Each pole of a step motor carries one coil, four of them in series to a phase. Positions are from the shaft axis, the pole's centre line and the core's rear end.
- Current 3.5 A; at least 95 ampere-turns a pole; at most 0.25 ohm a coil when cold.
- The insulated pole is 8.5 mm wide and 98 mm long between the rounded noses at its ends.
- Wire may lie from 24.1 to 31.6 mm from the axis. The next pole, at 45 degrees, has the same coil, and a 2.5 mm winding needle must still pass between the two.
- Both ends leave at the rear through 1.1 mm holes in a 1.6 mm board, whose near face is 15.3 mm above the core. The holes are 30.85 mm from the axis and 4.7 mm to one side, and 27.25 mm and 8.3 mm to the other.
- Up to 100 °C. 40,000 a year.

At 3.5 A, 95 ampere-turns need 28 turns. Enamelled copper of 0.85 mm, 0.89 mm over the film, still goes through the board's holes.

The needle bends the wire round the pole turn by turn, at a pitch of 0.9 mm. The turns lie in five layers of 7, 6, 6, 6 and 3. The last layer is short and sits in the middle of the coil's depth, where the slot is wide enough: 4.6 mm stay free between neighbouring coils, so the 2.5 mm needle passes.

Half circles join the straight legs over the noses. Those at the front step to the next lane, and those at the rear climb to the next layer where one is full.

The wire is 6.6 m long, so its resistance is 0.0172 x 6.6 / 0.567 = 0.20 ohm. The winding starts at the outermost lane and finishes on the other side of the pole. Both tails run straight up and stand 0.8 mm proud of the board for soldering.

CAD program (build123d, mm):

```python
"""Coil strand. z = 0 is the core's front end; its rear end, the brief's datum, is at z = 91."""

from build123d import *

SHEET_T = 0.5  # laminations
STACKS, SEGMENT_SHEETS = 3, 26  # the rotor's stacks, and the sheets in each of a stack's two segments; they set the core's length
MAGNET_T = 3
SPACER_T = 2
SEGMENT_L = SEGMENT_SHEETS * SHEET_T
STACK_PITCH = 2 * SEGMENT_L + MAGNET_T + SPACER_T
CORE_L = STACKS * STACK_PITCH - SPACER_T
POLE_W = 8
SHOE_BACK = 23.5
LINER_T = 0.25
LINER_CUFF = 3.5
WEDGE_T, WEDGE_PLAY = 0.25, 0.1  # room for the film that shuts the slot toward the rotor after winding
COIL_FOOT = SHOE_BACK + LINER_T + WEDGE_T + WEDGE_PLAY
CHEEK_H = 15.3
WIRE_D, ENAMEL_T, WIRE_PITCH = 0.85, 0.02, 0.9  # the copper, and the film round it
COIL_LAYERS = (range(6, -1, -1), range(1, 7), range(5, -1, -1), range(1, 7), (5, 4, 3))  # the lanes of each layer's turns, counted from the pole shoe
START_LANE = 7
BOARD_T = 1.6
TAIL_PROUD = 0.8
TAIL_L = CHEEK_H + BOARD_T + TAIL_PROUD - LINER_CUFF


def coil_path():
    """The straight legs of one strand round the pole on +x, each as its two ends. Half circles join them:
    those at the front step to the next lane, those at the rear climb to the next layer where a layer is full."""
    def leg(lane, layer, side):
        x, y = COIL_FOOT + (lane + 0.5) * WIRE_PITCH, side * (POLE_W / 2 + LINER_T + (layer + 0.5) * WIRE_PITCH)
        return [Vector(x, y, CORE_L + LINER_CUFF), Vector(x, y, -LINER_CUFF)][::side]

    legs, last = [], START_LANE
    for layer, lanes in enumerate(COIL_LAYERS):
        for lane in lanes:
            legs += [leg(last, layer, 1), leg(lane, layer, -1)]
            last = lane
    legs[0][0] += Vector(0, 0, TAIL_L)
    legs[-1][1] += Vector(0, 0, TAIL_L)
    return legs


legs = coil_path()
with BuildPart() as strand:
    with BuildLine() as centre:
        for (start, end), (onward, _) in zip(legs, legs[1:]):
            Line(start, end)
            TangentArc(end, onward, tangent=end - start)
        Line(*legs[-1])
    with BuildSketch(Plane(legs[0][0], z_dir=(0, 0, -1))):
        Circle(WIRE_D / 2 + ENAMEL_T)
    sweep(path=centre.wire())

result = strand.part
```
